A generator's voltage regulator is set for voltage and frequency by moving push-on jumpers. We need the contact that each jumper plugs onto, 140,000 a year.

It takes a standard 6.3 x 0.8 mm receptacle (IEC 61210), 7.6 mm wide, pushed on and pulled off by hand from above. Current is about 10 mA.

Measure heights from the circuit board's top:

- The contact stands upright in a plastic cell, open at the top, with its rim at 16 mm and its floor at 6 mm. The floor measures 8.2 x 4 mm and is 2.2 mm thick.
- A slot of 4.1 x 0.9 mm runs through the floor, its long side along the cell's. Its centre is 0.9 mm in front of the cell's, which leaves room behind for the receptacle's rolled edges. Its top 0.6 mm flares to 4.8 x 1.6 mm.
- Below the slot's centre, the 1.6 mm board has a 2.2 mm round hole for soldering, with 4.1 mm free underneath.
- Resin later covers the board to 4.5 mm. The receptacle must stay above it.

The contact is inserted from above and must stay in the cell until soldered. The surroundings are damp and shake.

One flat piece can be plug, anchor and solder pin, so the blade is blanked from 0.8 mm brass C260 strip, the thickness that the receptacle needs. It is tinned for soldering and for contact in damp air.

From the top down:

- **Contact:** 6.3 mm wide and 7.8 mm long, with a 1.7 mm detent hole 4.5 mm below the tip. The tip's corners are cut 1 mm and its faces coined down to 0.4 mm, so that the receptacle starts easily. It ends 1 mm below the cell's rim.
- **Shoulder:** 7.6 mm wide, it rests on the cell's floor and takes the push. Its top at 7.2 mm stops the receptacle well above the resin.
- **Shank:** 4 mm wide in the 4.1 mm slot. Barbs 4.4 mm across bite 0.15 mm into each end and resist pulling out. Its foot also stands on the board.
- **Tail:** 1.6 x 0.8 mm is 1.8 mm across its corners, so it enters the 2.2 mm hole. It reaches 1.6 mm below the board for solder.

The model, in OpenSCAD:

```openscad
// Blade.

$fn = 96;

BARB = 0.2;
BARB_L = 1.2;
TAIL = 3.2;  // pins and leads below the board's top
SEAT_Z = 6;
SEAT_T = 2.2;
BLADE_W = 6.3;
BLADE_T = 0.8;
BLADE_L = 7.8;
BLADE_H = 15;
BLADE_CHAMFER = 1;
BLADE_R = 0.3;
TIP_T = 0.4;  // both faces are bevelled to this over the chamfer's length
DETENT_D = 1.7;
DETENT_DOWN = 4.5;
SHOULDER_W = 7.6;
SHANK_W = 4;
BLADE_TAIL_W = 1.6;
SHANK_BARB_Z = SEAT_Z - SEAT_T / 2;

// Ramp and shoulder of a barb on the +x edge of a leg.
function barb(width, z) =
    [[width / 2, z - BARB_L], [width / 2 + BARB, z], [width / 2, z]];

function both_edges(half) =
    concat(half, [for (i = [len(half) - 1 : -1 : 0]) [-half[i][0], half[i][1]]]);

// The +x edge of a 6.3 x 0.8 tab, from its shoulder to its tip.
function contact_edge(height) =
    [[SHOULDER_W / 2, height - BLADE_L], [BLADE_W / 2, height - BLADE_L],
     [BLADE_W / 2, height - BLADE_CHAMFER], [BLADE_W / 2 - BLADE_CHAMFER, height]];

function blade_outline() =
    both_edges(concat(
        [[BLADE_TAIL_W / 2, -TAIL], [BLADE_TAIL_W / 2, 0], [SHANK_W / 2, 0]],
        barb(SHANK_W, SHANK_BARB_Z),
        [[SHANK_W / 2, SEAT_Z], [SHOULDER_W / 2, SEAT_Z]],
        contact_edge(BLADE_H)));

function unit(v) = v / norm(v);

// Arc of radius r that rounds the corner p between its neighbours a and b.
function fillet(a, p, b, r) =
    let (u = unit(a - p),
         v = unit(b - p),
         half = acos(u * v) / 2,
         centre = p + unit(u + v) * r / sin(half),
         start = p + u * r / tan(half) - centre,
         from = atan2(start[1], start[0]),
         sweep = (180 - 2 * half) * sign(cross(p - a, b - p)),
         steps = ceil($fn * abs(sweep) / 360))
    [for (i = [0 : steps]) centre + r * [cos(from + sweep * i / steps), sin(from + sweep * i / steps)]];

// The barbs' points stay sharp.
function rounded(outline) =
    let (n = len(outline))
    [for (i = [0 : n - 1])
        let (p = outline[i])
        each abs(p[1] - SHANK_BARB_Z) > BARB
            ? fillet(outline[(i + n - 1) % n], p, outline[(i + 1) % n], BLADE_R)
            : [p]];

module flat_contact(outline, height) {
    intersection() {
        rotate([90, 0, 0])
            linear_extrude(2 * BLADE_T, center = true)
                difference() {
                    polygon(rounded(outline));
                    translate([0, height - DETENT_DOWN])
                        circle(d = DETENT_D);
                }
        rotate([90, 0, 90])
            linear_extrude(2 * SHOULDER_W, center = true)
                polygon(both_edges([[BLADE_T / 2, -TAIL], [BLADE_T / 2, height - BLADE_CHAMFER],
                                    [TIP_T / 2, height]]));
    }
}

flat_contact(blade_outline(), BLADE_H);
```
